- Job: ties the end of a diagonal brace to a horizontal rail in the frame of a large 3D printer, on the open side of the joint.
- Datum: the line where the rail's face meets the brace's outer face. The brace rises from the rail at 32°, so the two faces enclose 148°.
- Rail and brace: both faces are 32 mm wide, with a slot of 8.2 mm mouth along the middle. The slots take M6 nuts anywhere along their length.
- Load: the brace pulls or pushes with up to 460 N along its length (a peak drive force of 390 N, taken by one brace). Its mitred end bears on the rail when it pushes.
- Screws are driven with a hex key from the open side.
- Indoors, handled and bumped often.
- 2200 a year.

The strap has to work both ways. In a push, the brace's end takes only the part that is square to the rail, 460 × sin 32° = 244 N. The part along the rail, 460 × cos 32° = 390 N, would slide the end outwards, and friction there holds little of it. So the strap's rail leg takes it in compression, at 390 / (24 × 3) = 5.4 MPa, and its screw must grip the slot against 390 N in a push as in a pull. A strip of 3 mm S235, laser-cut and bent once by 32°, does that without tooling.

A pull of 460 N lifts the rail's leg with 460 × sin 32° = 244 N. The screw's head ends 19.75 mm from the bend line, so the leg sees 244 × 19.75 = 4800 N mm there. A section 24 × 3 mm gives 36 mm³, hence 134 MPa against 235.

One 6.6 mm hole in each leg, 25 mm from the bend line, leaves room for a key and keeps the hole clear of the brake's die. The legs are 38 mm long, which leaves 9.7 mm of steel beyond each hole. At 24 mm the strap stays inside the 32 mm faces. The corners have a 6 mm radius because hands pass here. Tumbling takes off the burr, and zinc keeps rust away.

The model, in build123d:

```python
"""Rail strap."""

import math
from build123d import *

FLAT = 32
STRAP_T, STRAP_W, STRAP_LEG, STRAP_HOLE = 3, 24, 38, 25
CLEAR = {3: 3.4, 4: 4.5, 5: 5.5, 6: 6.6, 8: 9}
Z = Vector(0, 0, 1)
DOWN = (Align.CENTER, Align.CENTER, Align.MAX)
CUT = Mode.SUBTRACT


def sin(angle):
    return math.sin(math.radians(angle))


def cos(angle):
    return math.cos(math.radians(angle))


def holes(face, points, d, depth):
    with Locations(*[face * Pos(*p) for p in points]):
        Cylinder(d / 2, depth, align=DOWN, mode=CUT)


def beside(points, gap):
    """The line that runs gap to the left of these points."""
    ways = [(Vector(b) - Vector(a)).normalized() for a, b in zip(points, points[1:])]
    lefts = [Z.cross(w) for w in (ways[0], *ways, ways[-1])]
    return [Vector(p) + (a + b) * (gap / (1 + a.dot(b))) for p, a, b in zip(points, lefts, lefts[1:])]


def folded(points, t, plane):
    """The section of a bent sheet that lies to the left of these points; the inside radius is t."""
    near, far = [Vector(p) for p in points], beside(points, t)
    with BuildSketch(plane) as section:
        with BuildLine():
            Polyline(*near, *far[::-1], close=True)
        make_face()
        for k in range(1, len(near) - 1):
            turns_left = (near[k] - near[k - 1]).cross(near[k + 1] - near[k]).Z > 0
            for corner, r in ((near[k], 2 * t if turns_left else t), (far[k], t if turns_left else 2 * t)):
                fillet(section.vertices().sort_by_distance(corner)[0], r)
    return section.sketch


def strap_legs(angle):
    return [Pos(-STRAP_HOLE, 0, 0), Rot(0, -angle, 0) * Pos(STRAP_HOLE, 0, 0)]


angle = FLAT

with BuildPart() as p:
    extrude(folded([(-STRAP_LEG, 0), (0, 0), (STRAP_LEG * cos(angle), STRAP_LEG * sin(angle))], STRAP_T, Plane.XZ), STRAP_W / 2, both=True)
    fillet([e for e in p.edges().filter_by(GeomType.LINE) if abs(e.length - STRAP_T) < 0.01], 6)
    for leg in strap_legs(angle):
        holes(leg * Pos(0, 0, STRAP_T), [(0, 0)], CLEAR[6], STRAP_T)

result = p.part
```
